- The large wheel of a rover's first reduction, 4:1, driven by a 17-tooth steel pinion of module 0.6, 20 degrees, at 25.5 mm centres.
- Datum: the outer face of the shaft's ball bearing, z = 0, flush with the gearbox wall. Only the bearing's inner ring, 6.6 mm across, turns.
- Shaft 5 mm, with a cross pin 2 x 10 mm at z = 1.7. A steel drive cup sits against the gear at z = 9.
- The pinion's teeth cover z = 2.2 to 9.2.
- The cover round it is 43.6 mm across inside.
- Torque 0.44 N m at stall; 1,400 rpm, without oil, near students.
- 12 needed yearly.

4 x 17 gives 68 teeth, a pitch circle of 40.8 mm and 42 mm over the tips, so 0.8 mm is left to the cover.

At stall the tooth force is 0.44 / 0.0204 = 22 N. Over 6 mm of width that is about 15 MPa at the tooth root, which acetal carries. It runs quietly and dry against steel. For twelve gears a year a turned blank is hobbed on its bore, so the teeth run true to the shaft.

The teeth lie from z = 3 to 9, inside the pinion's width. A 12 mm hub below them holds the drive pin in a 2.2 mm slot. The pin presses with about 59 N a side on 5 mm², or 12 MPa. The slot ends at z = 2.8, so the toothed disc stays whole above it. A boss 6.6 mm across and 0.5 mm high touches only the bearing's inner ring and keeps the hub off the wall.

The part in CadQuery (millimetres):

```python
"""Spur gear. The bearing's outer face, z = 0 in the brief, lies at z = 32 here."""

from math import acos, cos, degrees, pi, radians, sin, tan
import cadquery as cq

BOX_NOSE = 32
PIN_SLOT = 2.2
SPUR_PIN_U = 33.7
DRIVE_CUP_U = 41
SPUR_TEETH = 68
SPUR_MODULE = 0.6
SPUR_WIDTH = 6


def polar(r, angle):
    return r * cos(radians(angle)), r * sin(radians(angle))


def gap_angle(module, teeth, pressure, backlash, r):
    """Half the angle between two involute flanks at the radius r."""
    pitch = module * teeth / 2
    base = pitch * cos(radians(pressure))
    involute = lambda r: tan(acos(base / r)) - acos(base / r)
    return degrees((pi * module / 2 + backlash) / (2 * pitch) + involute(max(r, base)) - involute(pitch))


def tooth_gap(module, teeth, pressure, addendum, dedendum, backlash, a, b):
    """The involute gap between two teeth, about +x, from z = a to b."""
    pitch = module * teeth / 2
    root, tip = pitch - dedendum * module, pitch + (addendum + 0.1) * module
    low, mid, high = (
        [polar(r, s * gap_angle(module, teeth, pressure, backlash, r)) for s in (-1, 1)]
        for r in (root, (root + tip) / 2, tip)
    )
    return (
        cq.Workplane("XY", origin=(0, 0, a))
        .moveTo(*low[0])
        .threePointArc(mid[0], high[0])
        .lineTo(tip + module, high[0][1])
        .lineTo(tip + module, high[1][1])
        .lineTo(*high[1])
        .threePointArc(mid[1], low[1])
        .close()
        .extrude(b - a)
    )


SPUR_R = SPUR_MODULE * (SPUR_TEETH + 2) / 2
SPUR_FACE = DRIVE_CUP_U - SPUR_WIDTH
SHAFT_BORE = 5.02

gear = (
    cq.Workplane("XY", origin=(0, 0, BOX_NOSE))
    .circle(3.3)
    .extrude(0.5)
    .faces(">Z")
    .workplane()
    .circle(6)
    .extrude(SPUR_FACE - BOX_NOSE - 0.5)
    .faces(">Z")
    .workplane()
    .circle(SPUR_R)
    .extrude(SPUR_WIDTH)
    .faces(">Z")
    .workplane()
    .hole(SHAFT_BORE)
)

gap = tooth_gap(SPUR_MODULE, SPUR_TEETH, 20, 1, 1.25, 0.05, SPUR_FACE, DRIVE_CUP_U).val()
gaps = cq.Workplane("XY").polarArray(0, 0, 360, SPUR_TEETH).eachpoint(lambda loc: gap.moved(loc))
gear = gear.cut(gaps)

pin_slot = cq.Workplane("XY", origin=(0, 0, BOX_NOSE)).rect(PIN_SLOT, 12).extrude(SPUR_PIN_U + 1.1 - BOX_NOSE)
result = gear.cut(pin_slot)
```
